In a robot's wheel suspension, a coil spring presses down on the tail of a swing arm, and something upright must hold the spring's top and the arm's upper stop. It stands on a 5 mm floor plate with a 6.6 mm hole, the datum, and passes a 16 mm hole in the tail, which lies between 32 and 44 mm at mid travel and moves 16 mm up and down from there. The rubber stop is backed at 76 mm; the spring's cap, whose top sits at 129 mm on one side of the robot and 154 mm on the other, must be adjustable. Cap and rubber have 10.5 mm bores. A roof lies 211 mm up. A jolt pulls with 420 N; 700 pieces a year, used indoors.

The spring's cap must be adjustable, and the two sides of the robot need different heights. A threaded rod with lock nuts does all of it with one part for both sides.

The bores of 10.5 mm give M10. I cut it from bright C45 rod, 190 mm long, which leaves 21 mm under the roof. The top 120 mm is threaded, so the thread starts at 70 mm, just below the lower nut. Beneath that the rod stays plain, where the arm's tail moves past it.

The plate's 6.6 mm hole suits an M6 screw from below, so the foot is tapped M6, 14 mm deep. At 420 N the M6 thread sees 420 / 20.1 = 21 MPa, so strength is no concern. Blackening is enough indoors.

A lock nut on M10 can take up to about 10 N m to turn, and a plain round rod offers no hold against that: raising the upper nut can unscrew the rod from its foot screw. So the top 8 mm has two flats, 7 mm apart, for a spanner; they lie clear above both nuts. A half-millimetre chamfer there would reach only 9 mm, but the thread's root is 8.2 mm, so the chamfer is 1 mm and reaches 8 mm, to start the die and the nuts cleanly. The foot keeps half a millimetre, for the sake of its seat on the plate.

The model, in FreeCAD:

```python
"""Spring rod. Two lock nuts run on its thread: the lower carries the bump buffer, the upper sets the spring."""

import FreeCAD as App
import Part
from FreeCAD import Vector

END_THREAD = (6, 14)


def turned(profile):
    """A solid of revolution about z from (diameter, z) corners."""
    # The seam lies on +y, where the flats cut it away at the tip
    points = [Vector(0, d / 2, z) for d, z in profile]
    face = Part.Face(Part.makePolygon(points + points[:1]))
    return face.revolve(Vector(0, 0, 0), Vector(0, 0, 1), 360)


def solid_of(line):
    return turned([(0, line[0][1]), *line, (0, line[-1][1])])


def tapped_end(body, size=END_THREAD):
    """A tapped hole in the lower end of the turned part."""
    d, deep = size
    thread = Part.makeCylinder(d / 2, deep)
    core = Part.makeCylinder({4: 3.3, 6: 5}[d] / 2, deep + 3)
    return body.cut(thread).cut(core)


ROD_D = 10
ROD_LONG = 190
ROD_FOOT, ROD_TIP = 0.5, 1  # chamfers; the tip's reaches below the thread's root
FLATS = (7, 8)  # for a spanner that holds the rod while a nut is turned: across, high

rod = solid_of([(ROD_D - 2 * ROD_FOOT, 0), (ROD_D, ROD_FOOT), (ROD_D, ROD_LONG - ROD_TIP), (ROD_D - 2 * ROD_TIP, ROD_LONG)])
rod = tapped_end(rod)
for y in (FLATS[0] / 2, -FLATS[0] / 2 - ROD_D):
    rod = rod.cut(Part.makeBox(2 * ROD_D, ROD_D, 2 * FLATS[1], Vector(-ROD_D, y, ROD_LONG - FLATS[1])))

result = rod
Part.show(result)
```
